Behind a gantry's beam, a drag chain lies and rolls over as the carriage travels. It needs a trough. y counts back from the beam's rear face, z up from the trough's floor.

- The chain is 80 wide and 50 high, centred on y 50, and weighs about 20 N a metre with its hoses.
- The trough must cover 2,745 mm of beam, in one length or several.
- The beam's back has a T-slot for M6 nuts at z 35.
- The chain's fixed end bolts to the floor with two M5 bolts at y 32 and 68, 54 mm from the trough's near end.
- The carriage's drive passes over y 0 to 31 with its lowest point at z 56.
- The chain must not climb out on the side away from the beam as it rolls down.
- 300 machines a year.

This is a channel of 2 mm galvanised sheet, laser-cut and bent twice. The zinc saves a paint step. Three equal lengths of 915 mm fit a common press brake, and one drawing serves all three. Each carries the two holes for the chain's end, though only the first length uses them.

The channel is 105 mm wide outside. That leaves the chain 8 mm to the front wall and 13 mm to the rear one. The button heads of the M6 screws take 3.3 mm of the front gap and clear the chain by 4.7 mm.

The walls differ in height for a reason. The front one stops 47 mm above the floor, 9 mm under the passing drive. The rear one rises to 68 mm, 18 mm above the lying chain, and guides it as it rolls down. Three screws hold each length to the beam.

CAD program (OpenSCAD, mm):

```openscad
// Chain tray. x counts from its near end; the beam's rear face is at y 150, and the top of the trough's floor at z 35.

$fn = 96;
eps = 0.01;

CLEAR_5 = 5.5;
CLEAR_6 = 6.6;
BEAM_Y = 110;
BEAM_W = 40;
BEAM_BACK = BEAM_Y + BEAM_W;
REAR_SLOT_ZS = [30, 70];
TRAY_X = 390;
TRAY_L = 915;
TRAY_BACK = 255;
TRAY_FLOOR = 35;
TRAY_TOP = 103;
TRAY_LIP = 82;
TRAY_T = 2;
TRAY_SCREW_XS = [100, TRAY_L / 2, TRAY_L - 100];
LINK_H = 50;
CHAIN_Y = 200;
CHAIN_FIXED = [480, TRAY_FLOOR + LINK_H / 2];
CHAIN_SCREW_X = 36;
CHAIN_SCREW_YS = [-18, 18];
TRAY_BEND_R = 2 * TRAY_T;

// The trough's filled outline, on the layer that lies an inset inside the sheet.
module trough(inset, top) {
    hull() {
        for (y = [BEAM_BACK + TRAY_BEND_R, TRAY_BACK - TRAY_BEND_R])
            translate([y, TRAY_FLOOR - TRAY_T + TRAY_BEND_R])
                circle(r = TRAY_BEND_R - inset);
        translate([BEAM_BACK + inset, top - 1])
            square([TRAY_BACK - BEAM_BACK - 2 * inset, 1]);
    }
}

// The section of the bent sheet, with its front wall cut down to the lip.
module section() {
    difference() {
        trough(0, TRAY_TOP);
        trough(TRAY_T, TRAY_TOP + eps);
        translate([BEAM_BACK - eps, TRAY_LIP])
            square([TRAY_T + 2 * eps, TRAY_TOP - TRAY_LIP + eps]);
    }
}

module tray() {
    difference() {
        // one of three equal lengths, to suit the brake
        rotate([90, 0, 90])
            linear_extrude(height = TRAY_L)
                section();

        for (x = TRAY_SCREW_XS)
            translate([x, BEAM_BACK - eps, REAR_SLOT_ZS[1]])
                rotate([-90, 0, 0])
                    cylinder(d = CLEAR_6, h = TRAY_T + 2 * eps);

        for (y = CHAIN_SCREW_YS)
            translate([CHAIN_FIXED[0] - CHAIN_SCREW_X - TRAY_X, CHAIN_Y + y, TRAY_FLOOR - TRAY_T - eps])
                cylinder(d = CLEAR_5, h = TRAY_T + 2 * eps);
    }
}

tray();
```
